- Four of these carry a drone's battery shelf above the hull floor, 480 a year.
- Datum: top of the floor plate. The plate is 1.5 mm thick with a 7 mm hole at each post, and the hull's skin closes that hole from below.
- The shelf's underside lies 37.7 mm up. The shelf is 3 mm thick and is held by a countersunk M3 × 10 screw from above, which must come out for service.
- Beside the post, 19 mm from its centre, stands a bolt head 8.5 mm across that a key must reach.
- Worst load: a hard landing at 20 g with two 2.5 kg packs. If the posts took it all, that is 245 N down on each.
- Inside the hull; some condensation.

A short round column with a thread in its top is a turned part: 6061-T6 bar, anodised against damp.

The shaft is 8 mm. Round the M3 thread 43 mm² remain, so 245 N makes under 6 MPa; the thread sets the diameter, not the load. The screw reaches 7 mm into the post. The thread is 9 mm deep and the drilled hole 11, so the screw never bottoms.

At the foot a 16 × 2 mm flange spreads the load over the thin plate at about 1.5 MPa, and still leaves 7 mm to the bolt head. A 6.8 × 1.3 mm spigot drops into the 7 mm hole. It places the post, leaves 0.1 mm all round for adhesive and ends 0.2 mm above the skin, so the flange seats first. A small cone joins flange and shaft.

The part in CadQuery (millimetres):

```python
"""Gear post. Stands on the floor plate and carries the battery shelf.

The post's z = 0 is the top of the floor plate. BELLY_Z, FLOOR_Z, SHELF_Z and FLOOR_TOP count from the plane of the drone's arm axes, 59.7 higher.
"""

import cadquery as cq

SHELL_WALL = 0.8
BELLY_Z = -62
FLOOR_Z = BELLY_Z + SHELL_WALL
SHEET_T = 1.5
SHELF_Z = -22
FLOOR_TOP = FLOOR_Z + SHEET_T
POST_D, POST_FLANGE_D, POST_FLANGE_T, POST_M3_DEEP, POST_PILOT = 8, 16, 2, 9, 2
POST_SPIGOT_D = 6.8
POST_SPIGOT_L = 1.3
POST_H = SHELF_Z - FLOOR_TOP


def turned(*profile):
    """A solid of revolution about z through points (diameter, z)."""
    return (
        cq.Workplane("XZ")
        .polyline([(d / 2, z) for d, z in profile])
        .close()
        .revolve(360, (0, 0), (0, 1))
    )


POST_OUTSIDE = ((POST_FLANGE_D, 0), (POST_FLANGE_D, POST_FLANGE_T), (POST_D + 2, POST_FLANGE_T), (POST_D, POST_FLANGE_T + 1), (POST_D, POST_H - 0.5), (POST_D - 1, POST_H))
POST_SPIGOT = ((POST_SPIGOT_D - 0.6, -POST_SPIGOT_L), (POST_SPIGOT_D, 0.3 - POST_SPIGOT_L), (POST_SPIGOT_D, 0))

post = (
    turned((0, -POST_SPIGOT_L), *POST_SPIGOT, *POST_OUTSIDE, (0, POST_H))
    .faces(">Z").workplane(origin=(0, 0, POST_H))
    .hole(3, POST_M3_DEEP)
    .faces(">Z").workplane(origin=(0, 0, POST_H))
    .hole(2.5, POST_M3_DEEP + POST_PILOT)
)

result = post
```
